- Two of these guide a mower's cutting unit up and down by 40 mm. A year's need is 40,000.
- Datum: floor of the lower socket, z 0; mm.
- Lower socket, in the chassis: z 0 to 14, bore 8.3 at the mouth and 8.06 at the floor. The floor is 3 thick with a 4.5 hole.
- Upper socket, in a loose bridge that must be held up by the rods: z 92 to 111, bore 8.4 at the mouth and 8.07 at the end, which is 3 thick with a 4.5 hole.
- Between them slides a plastic guide, 36 long, bore 8.2 at its narrowest, without grease.
- When the cutter strikes a root, the guide puts 105 N sideways on one rod, with a tilting couple of 13.5 N·m.
- Damp air, and warmth from a motor.

A plastic guide running dry needs a smooth, rustless rod, so I take bright 8 mm bar in stainless 303 and leave its surface as drawn. Only the ends are machined, and 303 cuts freely.

The couple sets the strength. It presses the guide's ends on the rod with about 430 and 320 N, 36 mm apart. Then 320 N × 36 mm is 11.5 N·m, and over a section modulus of 50 mm³ that gives 230 MPa. Bright-drawn bar of this size yields at around 400 MPa.

The length is 111 mm, from socket floor to socket floor, so a screw at each end clamps chassis and bridge hard against the rod. Each end has an M4 thread 10 mm deep, in a 3.3 mm hole drilled to 13 mm so the tap has room. Both ends are alike, and the rod can't be fitted the wrong way up. A 0.5 mm chamfer leads it into the sockets.

The part in build123d (millimetres):

```python
"""Guide rod."""

import math
from build123d import *

UP = (0, 0, 1)
DOWN = (0, 0, -1)
ROD_D = 8
ROD_Z = (115, 226)
TAP_DEPTH, TAP_DRILL, TAP_DRILL_DEPTH = 10, 3.3, 13  # M4 in the rods' ends


def outline(corners, grow=0.0, z=0.0, plane=Plane.XY):
    """A wire through corners (u, v, radius), moved outward by grow, at height z over the plane."""
    spots = [Vector(c[0], c[1], z) for c in corners]
    hand = math.copysign(1, sum(a.X * b.Y - b.X * a.Y for a, b in zip(spots, spots[1:] + spots[:1])))
    turns = []
    for k, p in enumerate(spots):
        a, b = (p - spots[k - 1]).normalized(), (spots[(k + 1) % len(spots)] - p).normalized()
        p += Vector(a.Y + b.Y, -a.X - b.X) * (hand * grow / (1 + a.dot(b)))
        r = corners[k][2] if len(corners[k]) > 2 else 0
        r = r and max(r + grow * hand * math.copysign(1, a.cross(b).Z), 0.4)
        half = math.acos(max(-1, min(1, a.dot(b)))) / 2
        turns.append((p - a * r * math.tan(half), r and p + (b - a).normalized() * r * (1 / math.cos(half) - 1), p + b * r * math.tan(half)))
    edges = []
    for turn, following in zip(turns, turns[1:] + turns[:1]):
        edges += [Edge.make_three_point_arc(*turn)] if isinstance(turn[1], Vector) else []
        edges.append(Edge.make_line(turn[2], following[0]))
    return Wire(edges).transform_shape(plane.reverse_transform)


def turned(profile, at=(0, 0, 0), way=UP):
    """The profile (radius, height, corner radius) revolved about the line through at."""
    return Solid.revolve(Face(outline(profile, plane=Plane.XZ)), 360, Axis.Z).moved(Plane(at, z_dir=way).location)


def tapped(at, way):
    """A blind M4 hole."""
    return turned([(0, 0), (2, 0), (2, TAP_DEPTH), (TAP_DRILL / 2, TAP_DEPTH), (TAP_DRILL / 2, TAP_DRILL_DEPTH), (0, TAP_DRILL_DEPTH + 1)], at, way)


length = ROD_Z[1] - ROD_Z[0]
with BuildPart() as rod:
    Cylinder(ROD_D / 2, length, align=(Align.CENTER, Align.CENTER, Align.MIN))
    chamfer(rod.edges().filter_by(GeomType.CIRCLE), 0.5)
    add([tapped((0, 0, z), way) for z, way in ((0, UP), (length, DOWN))], mode=Mode.SUBTRACT)

result = rod.part
```
